If the control fails, something solid must end a robot's swing about its vertical axis. This part stands on the turning body and meets a lug on the fixed base.

Heights are from the turning body's upper face.

- Seat: a 32 mm bore, 50 mm deep, 175 mm from the axis, with an M12 thread in its floor.
- The lug's lower end is 35 mm up. The two must overlap by at least 15 mm.
- A rubber sleeve, 31 mm bore, 38 mm outside and 38 mm long, grips the part and touches the lug first.
- Push at the drive's peak torque: 2,450 N m / 0.175 m = 14 kN.
- Swing at full speed: 195° a second, with a load of 20 kg 1,811 mm from the axis.
- A cable box passes 89 mm up; all must stay below it.
- Quantity: 400 a year.

The part is a cantilever with 14 kN near its tip, so its diameter and its depth in the bore matter most. It is a plain pin turned from C45 bar, 31.96 mm across and 102 mm long: 50 mm in the bore and 52 mm above it.

That overlaps the lug by 17 mm, with the push centred 44 mm up. Bending at the bore's mouth is 14 kN × 44 mm = 616 N m. On a section modulus of 3,130 mm³ this gives 197 MPa, well under the steel's yield of about 305 MPa.

That holds for a steady push only. At full speed the 20 kg load alone moves at 6.2 m/s and carries 380 J. The pin yields at about 22 kN, and even if the rubber gave its whole 3.5 mm at that force, it would take up less than 80 J. So a hit at full speed bends the pin for good, and whether the bent pin still ends the swing is open. Before the series is made, the first arm must be run into the stop at full speed, load and reach. After any such hit the pin, its screw and the sleeve are replaced, and the seat and the lug are checked for cracks.

A 12.5 mm hole runs right through for a long M12 screw. The bore takes the bending, and the screw only keeps the pin from being pulled up. Its 12 mm head ends 64 mm up, 25 mm under the cable box. The rubber sleeve is stretched by about 1 mm over the pin and holds itself. The pin is blackened against rust.

The part in build123d (millimetres):

```python
"""J1 stopper."""

import math
from collections import namedtuple
from build123d import *

PX = (1, 0, 0)
PY = (0, 1, 0)
PZ = (0, 0, 1)
LEAD_IN = 0.5
SLIP = 0.04
PITCH = {3: 0.5, 4: 0.7, 5: 0.8, 6: 1, 8: 1.25, 10: 1.5, 12: 1.75}
STOP_PIN = 32
STOP_SOCKET = 50
STOP_HEIGHT = 52


def on(point, way):
    """The plane through a point whose z looks along way."""
    return Plane(point, x_dir=PX if not way[0] else PZ if way[1] else PY, z_dir=way)


def polar(radius, angle):
    return radius * math.cos(math.radians(angle)), radius * math.sin(math.radians(angle))


def hull(discs, inset=0):
    """The outline round discs (u, v, radius), listed anticlockwise."""
    discs = [(Vector(u, v), r - inset) for u, v, r in discs]
    if len(discs) == 1:
        return Wire.make_circle(discs[0][1], Plane(discs[0][0]))
    normals = [math.degrees(math.atan2((q - p).Y, (q - p).X) - math.acos((r - s) / (q - p).length)) for (p, r), (q, s) in zip(discs, discs[1:] + discs[:1])]
    edges = []
    for k, ((p, r), (q, s)) in enumerate(zip(discs, discs[1:] + discs[:1])):
        a, b = normals[k - 1], normals[k]
        edges.append(Edge.make_three_point_arc(*(p + polar(r, t) for t in (a, a + (b - a) % 360 / 2, b))))
        edges.append(Edge.make_line(p + polar(r, b), q + polar(s, b)))
    return Wire(edges)


def prism(plane, outline, start, end):
    return Solid.extrude(plane.offset(start) * Face(outline), plane.z_dir * (end - start))


Turned = namedtuple("Turned", "outer inner", defaults=((),))  # two lines of (diameter, z), z rising


def steps(start, *sections):
    """The line of a stepped shaft or bore: where it starts, then (diameter, where that ends)."""
    starts = [start, *(z for _, z in sections)]
    return [p for (d, z), z0 in zip(sections, starts) for p in ((d, z0), (d, z))]


def half_section(shape):
    """The (radius, z) corners of a turned piece; its square outside edges are chamfered."""
    inner = shape.inner or [(0, shape.outer[0][1]), (0, shape.outer[-1][1])]
    points, out = [Vector(d / 2, z) for d, z in [*shape.outer, *inner[::-1]]], []
    for k, p in enumerate(points):
        a, b = points[k - 1] - p, points[(k + 1) % len(points)] - p
        square = p.X > 0 and abs(a.dot(b)) < 1e-6 and b.cross(a).Z > 0 and min(a.length, b.length) > 2.4 * LEAD_IN
        out += [p + a.normalized() * LEAD_IN, p + b.normalized() * LEAD_IN] if square else [p]
    return [(p.X, p.Y) for p in out]


def section_of(shape):
    return Plane.XZ * Face(Wire.make_polygon(half_section(shape)))


def groove_size(cord):
    """Width and depth of an O-ring's groove: 22% squeeze."""
    return round(1.35 * cord, 1), round(0.78 * cord, 2)


def tap_drill(cut):
    """Diameter and full depth of the hole under a thread."""
    pitch = cut.pitch or PITCH[cut.d]
    return round(cut.d - pitch + 0.01, 1), cut.depth + 1.6 * pitch


def face_outline(cut, diameter):
    """The outline round a cut's points, in the plane of the first."""
    plane = on(cut.points[0], cut.way)
    spots = [plane.to_local_coords(Vector(p)) for p in cut.points]
    middle = sum(spots, Vector()) / len(spots)
    return hull([(p.X, p.Y, diameter / 2) for p in sorted(spots, key=lambda p: math.atan2(p.Y - middle.Y, p.X - middle.X))])


def removed_by(cut):
    """The solids that a cut takes away."""
    if cut.kind == "face":
        return [prism(on(cut.points[0], cut.way), face_outline(cut, cut.d), -cut.depth, cut.over)]
    if cut.kind == "groove":
        width, depth = groove_size(cut.d[1])
        outer, inner = (face_outline(cut, sum(cut.d) + side * width) for side in (1, -1))
        return [Solid.extrude(on(cut.points[0], cut.way).offset(-depth) * Face(outer, [inner]), Vector(cut.way) * (depth + 1))]
    r, z = cut.d / 2, -cut.depth
    if cut.kind == "tap":
        core, deep = tap_drill(cut)
        line = [(r, z), (core / 2, z), (core / 2, -deep), (0, -deep - (0.3 * core if core < 20 else 0))]
    else:
        line = {"seat": [(r + LEAD_IN, 0), (r, -LEAD_IN), (r, z), (0, z)], "sink": [(r, 0), (0, -r)],
                "drill": [(r, z), (0, z - 0.6 * r)],
                "ream": [(r, z), (r - 0.1, z), (r - 0.1, z - 1), (0, z - 1 - 0.6 * (r - 0.1))]}.get(cut.kind, [(r, z), (0, z)])
    line = [(0, cut.over), (line[0][0], cut.over), *line]
    tool = Solid.revolve(Plane.XZ * Face(Wire.make_polygon(line)), 360, Axis.Z)
    return [on(p, cut.way) * tool for p in cut.points]


def machine(cuts):
    """Takes the cuts out of the piece that is being built."""
    for cut in cuts:
        add(removed_by(cut), mode=Mode.SUBTRACT, clean=False)


STOPPER = Turned(steps(-STOP_SOCKET, (STOP_PIN - SLIP, STOP_HEIGHT)), steps(-STOP_SOCKET, (12.5, STOP_HEIGHT)))
shape = STOPPER
cuts = ()

with BuildPart() as piece:
    revolve(section_of(shape), Axis.Z)
    machine(cuts)

result = piece.part
```
